This joint links a push rod to the tail of a rocking arm. It turns in the arm through about 18 degrees, 353 times a minute, without grease.

The arm's boss holds two plain bushes of 25 mm bore and 15 mm length, 43 mm over their flanges. Datum is the flange face on your side. Beyond the far flange come a 1 mm shim and a DIN 471 circlip.

The rod's 13.8 mm stem crosses the turning axis at a right angle, 20 mm out from the datum. It slides in a pressed-in bush, 14 x 16 x 10 mm, and must be able to tilt a degree. A 31.5 mm spring bears on one side, 20 mm from the turning axis, and a 40 mm buffer on the other, also at 20 mm. The spring pushes with up to 2,080 N; the return blow pulls with an estimated 3.2 kN net. Make 400 a year.

Spring and buffer need two flat seats 40 mm apart, and the arm needs a round journal. Square C45 bar of 40 mm gives the seats as it comes, and the journal is turned on the same piece, so there is no joint to work loose.

The journal is ground to 24.96 mm for the dry bushes. It is 48.5 mm long: 43 for the bushes, 0.2 of play, the shim, a 1.3 mm groove and a 3 mm land. The return blow acts 29 mm from the middle of the nearer bush: 3,200 x 0.029 = 93 N·m, or 61 MPa in the journal.

The stem's hole is 14.5 mm, opened to 16 mm for 25 mm from one side. The short bush then sits exactly on the turning axis, where its 0.2 mm of play over 10 mm allows the degree of tilt.

The model, in CadQuery:

```python
"""Swivel. A block with a journal; the push rod passes along X, through a bush that is pressed in from +X."""

import cadquery as cq

LEAD_IN = 0.5
JOURNAL_D, JOURNAL_PLAY, END_PLAY, JOURNAL_BLEND = 25, 0.04, 0.2, 0.8
BUSH_FLANGE_T = 1.5
BUSH_SPAN = 40
THRUST_SHIM = (JOURNAL_D + 0.1, 35, 1)                    # DIN 988
CIRCLIP_GROOVE_W = 1.3
CIRCLIP_GROOVE_D = 23.9
CIRCLIP_LAND = 3
ROD_BUSH_D, ROD_BUSH_L = 16, 10                            # ISO 3547
SWIVEL_W, SWIVEL_HOLE = 40, 14.5

RUNNING_D = JOURNAL_D - JOURNAL_PLAY
SHIM_Z = -BUSH_SPAN - 2 * BUSH_FLANGE_T - END_PLAY - THRUST_SHIM[2]
JOURNAL_END = SHIM_Z - CIRCLIP_GROOVE_W - CIRCLIP_LAND
JOURNAL_PROFILE = [
    (0, JOURNAL_END),
    (RUNNING_D / 2 - 1, JOURNAL_END),
    (RUNNING_D / 2, JOURNAL_END + 1),
    (RUNNING_D / 2, SHIM_Z - CIRCLIP_GROOVE_W),
    (CIRCLIP_GROOVE_D / 2, SHIM_Z - CIRCLIP_GROOVE_W),
    (CIRCLIP_GROOVE_D / 2, SHIM_Z),
    (RUNNING_D / 2, SHIM_Z),
    (RUNNING_D / 2, -JOURNAL_BLEND),
    (RUNNING_D / 2 + JOURNAL_BLEND, 0),
    (0, 0),
]
SWIVEL_SEAT_H = (SWIVEL_W + ROD_BUSH_L) / 2

journal = cq.Workplane("XZ").polyline(JOURNAL_PROFILE).close().revolve(360, (0, 0), (0, 1))

swivel = (
    cq.Workplane("XY")
    .box(SWIVEL_W, SWIVEL_W, SWIVEL_W, centered=(True, True, False))
    .union(journal)
    .copyWorkplane(cq.Workplane("YZ", origin=(SWIVEL_W / 2, 0, 0)))
    .pushPoints([(0, SWIVEL_W / 2)])
    .hole(SWIVEL_HOLE)
    .pushPoints([(0, SWIVEL_W / 2)])
    .cskHole(ROD_BUSH_D, ROD_BUSH_D + 2 * LEAD_IN, 90, depth=SWIVEL_SEAT_H)
)

result = swivel
```
